- Passes spring force from a turning cylinder block to the tilting plate that holds the piston shoes down. 2,400 a year, two in each product.
- Datum: the tilt centre on the shaft axis; heights toward the swash plate.
- Tilting plate: hollow seat of R30 round the datum, swivelling up to 16°. At R34.5 its underside dips to −6.8.
- Shaft: JIS D2001 spline 45 x 16 x 2.5, up to height 21.
- Cylinder block, on the same spline: 52 mm hub ending at height 6, top face at −20.
- Nine springs, 8 mm across, on R30.5; each gives 120 N when its end is at −15.
- Pistons: inner sides at R36.
- Runs at 1,950 rpm in oil and must slide freely along the shaft.

Nine springs push with about 1.1 kN on a ring, and the plate above needs that force on a ball-shaped seat. The bush is therefore a dome with a foot. It is turned from 31CrMoV9, broached, and nitrided against wear on the dome.

The dome has a radius of 29.98 mm round the tilt centre, so the plate swivels without lifting. The foot reaches R34.5, which just covers the 8 mm springs on R30.5 and stays 1.5 mm inside the pistons. It is 4 mm thick, and its top at −11 clears the tilted plate by about 4 mm.

The bush has to fit over the block's hub. A 52.5 mm bore leaves 0.25 mm all round and ends 2 mm above the hub, so the springs can move the bush freely.

Above that, 9.5 mm of spline turns it with the shaft. Block and bush then turn together, and the springs are not dragged sideways.

CAD program (build123d, mm):

```python
"""Spherical bush."""

from math import acos, cos, degrees, pi, radians, sin, sqrt, tan
from build123d import *

Z = Vector(0, 0, 1)
PLAY, BACKLASH = 0.04, 0.1  # off a shaft's diameter, off each spline tooth
SPHERE_R = 30
HUB_R = 26
BUSH_R, BUSH_FOOT, BUSH_SPLINE, BUSH_TOP = 34.5, -15, 8, 17.5
BLOCK_SPLINE = (2.5, 16, 85, 185)
FLANK, SHIFT = radians(20), 0.8


def polar(r, angle):
    return r * cos(radians(angle)), r * sin(radians(angle))


def leg(hypotenuse, side):
    return sqrt(hypotenuse**2 - side**2)


def outline(points):
    """A face through points; a third number is the radius of the arc to that point, clockwise if positive."""
    with BuildSketch(mode=Mode.PRIVATE) as sketch:
        with BuildLine():
            for a, b in zip(points, [*points[1:], points[0]]):
                RadiusArc(a[:2], b[:2], b[2]) if len(b) == 3 else Line(a[:2], b)
        make_face()
    face = sketch.face()
    return face if face.normal_at().Z > 0 else -face


def turned(points):
    revolve(Plane.XZ * outline(points), Axis.Z)


def pitch_r(spline):
    return spline[0] * spline[1] / 2


def tip_r(spline):
    return pitch_r(spline) + 0.9 * spline[0]


def root_r(spline):
    return pitch_r(spline) - 0.2 * spline[0]


def hub_mouth(spline, z, way=1):
    """The chamfer that leads a shaft into a splined hub, from inside to the face at z."""
    return [(pitch_r(spline) - 0.3, z - 1.3 * way), (pitch_r(spline) + 1, z)]


def teeth(spline, hub=False):
    """The section of an involute spline, or the hole that slides on it."""
    m, count = spline[:2]
    base = pitch_r(spline) * cos(FLANK)
    thickness = pi / 2 + 2 * SHIFT * tan(FLANK) + (1 if hub else -1) * BACKLASH / m
    low, high = (pitch_r(spline), tip_r(spline) + m / 4) if hub else (root_r(spline), tip_r(spline))

    def half(r):
        roll = acos(min(base / r, 1))
        return degrees(thickness / count + tan(FLANK) - FLANK - tan(roll) + roll)

    edges, flank, step = [], (low, (low + high) / 2, high), 360 / count
    for a in ((k + 0.5) * step for k in range(count)):
        for arc in ([(r, a - half(r)) for r in flank], [(high, a + i * half(high)) for i in (-1, 0, 1)],
                    [(r, a + half(r)) for r in flank[::-1]], [(low, a + half(low)), (low, a + step / 2), (low, a + step - half(low))]):
            edges.append(Edge.make_three_point_arc(*[polar(*p) for p in arc]))
    return Face(Wire(edges))


DOME_R = SPHERE_R - PLAY / 2
BUSH_OUTSIDE = [(leg(DOME_R, BUSH_TOP), BUSH_TOP), (DOME_R, 0, DOME_R), (DOME_R, BUSH_FOOT + 4), (BUSH_R, BUSH_FOOT + 4), (BUSH_R, BUSH_FOOT)]
BUSH_BORE = [(HUB_R + 0.25, BUSH_FOOT), (HUB_R + 0.25, BUSH_SPLINE)]

with BuildPart() as bush:
    lead = hub_mouth(BLOCK_SPLINE, BUSH_TOP)
    turned([*lead, *BUSH_OUTSIDE, *BUSH_BORE, (lead[0][0], BUSH_SPLINE)])
    extrude(teeth(BLOCK_SPLINE, hub=True), amount=BUSH_TOP, dir=Z, mode=Mode.SUBTRACT)

result = bush.part
```
